Design the large gear that drives the lower rotor of a small coaxial helicopter model. Its underside is the datum for heights.

- Mates with a brass pinion: 12 teeth, module 0.5, 20°, profile shift +0.35, from -0.4 to 3.4 mm, at 24 mm centres.
- Sits on a knurled brass hub, 9 mm in diameter, with an 8 mm groove from 1.2 to 2.2 mm. The hub's set screws begin at 4.5 mm and must stay free.
- A second gear turns the other way 1 mm below; the frame's deck is 4 mm above.
- Peak torque 0.25 N m, up to 2,000 rpm, no lubrication.
- Every gram shortens the flight.
- Yearly need: 20,000.

A ratio of 7 at 24 mm centres gives 84 teeth. Their shift is -0.35, to suit the pinion. With 3 mm of width, the 12 N tooth force makes about 12 / (3 x 0.5 x 0.4) = 20 MPa at the root, which acetal stands, and it runs dry against brass.

The gear is moulded straight over the hub. Its plastic fills the knurl, which takes the torque, and the groove, which stops it sliding off. At the 9 mm diameter the torque is 56 N, under 1 MPa over the knurled surface. The boss round the hub has a 1.3 mm wall and ends at 3.4 mm, below both the deck and the set screws.

To save mass, the web is only 1.4 mm thick and has six 8 mm windows. The rim keeps 1.7 mm or more under the teeth. Windows and pocket open along the axis, so a plain two-part mould makes them.

The model, in CadQuery:

```python
"""Upper gear. Moulded over the knurl of its hub, and into the groove."""

import math
import cadquery as cq

draft = 1
low_bearing_z = 50
module = 0.5
gear_teeth = 84
shift = 0.35
backlash = 0.05
gear_w, gear_web, gear_rim_d, gear_window_d, gear_window_r, gear_windows = 3, 1.4, 37, 8, 12, 6
upper_gear_z = 42.5
gear_hub_d = 9
gear_hub_groove = (8, 1.2, 2.2)
gear_boss_d = 11.6
gear_boss_l = 3.4
shim_t = 0.5
gear_hub_l = low_bearing_z - shim_t - upper_gear_z


def polar(r, angle):
    return r * math.cos(math.radians(angle)), r * math.sin(math.radians(angle))


def tan(angle):
    return math.tan(math.radians(angle))


def toothed(teeth, profile_shift):
    """The outline of an involute wheel, a tooth on the x axis."""
    pitch_r, pressure = module * teeth / 2, math.radians(20)
    base_r, tip_r, foot_r = pitch_r * math.cos(pressure), pitch_r + module * (1 + profile_shift), pitch_r - module * (1.25 - profile_shift)
    thickness = module * (math.pi / 2 + 2 * profile_shift * math.tan(pressure)) - backlash

    def half_angle(r):
        roll = math.acos(min(base_r / r, 1))
        return math.degrees(thickness / 2 / pitch_r + math.tan(pressure) - pressure - math.tan(roll) + roll)

    step = 360 / teeth
    radii = (foot_r, (foot_r + tip_r) / 2, tip_r)
    outline = cq.Workplane("XY").moveTo(*polar(foot_r, -half_angle(foot_r)))
    for k in range(teeth):
        rise, fall = ([polar(r, k * step + s * half_angle(r)) for r in radii] for s in (-1, 1))
        outline = outline.threePointArc(rise[1], rise[2]).lineTo(*fall[2]).threePointArc(fall[1], fall[0])
        if k < teeth - 1:
            outline = outline.lineTo(*polar(foot_r, (k + 1) * step - half_angle(foot_r)))
    return outline.close()


def gear_wheel():
    """Teeth, rim and the web with its windows, common to both main gears."""
    recess = cq.Solid.makeCone(gear_rim_d / 2 - 0.2, gear_rim_d / 2, gear_w - gear_web, pnt=cq.Vector(0, 0, gear_web))
    windows = (
        cq.Workplane("XY")
        .polarArray(gear_window_r, 0, 360, gear_windows)
        .circle(gear_window_d / 2)
        .extrude(gear_w)
    )
    return toothed(gear_teeth, -shift).extrude(gear_w).cut(cq.Workplane(obj=recess)).cut(windows)


edge = 0.3
gear_hub_outline = [(gear_hub_d / 2, 0), (gear_hub_d / 2, gear_hub_groove[1]), (gear_hub_groove[0] / 2, gear_hub_groove[1]), (gear_hub_groove[0] / 2, gear_hub_groove[2]),
                    (gear_hub_d / 2, gear_hub_groove[2]), (gear_hub_d / 2, gear_hub_l - edge), (gear_hub_d / 2 - edge, gear_hub_l)]

hub = (
    cq.Workplane("XZ")
    .polyline([(0, 0)] + gear_hub_outline + [(0, gear_hub_l)])
    .close()
    .revolve(360, (0, 0, 0), (0, 1, 0))
)
boss = cq.Solid.makeCone(gear_boss_d / 2 + gear_boss_l * tan(draft), gear_boss_d / 2, gear_boss_l)

result = gear_wheel().union(cq.Workplane(obj=boss)).cut(hub)
```
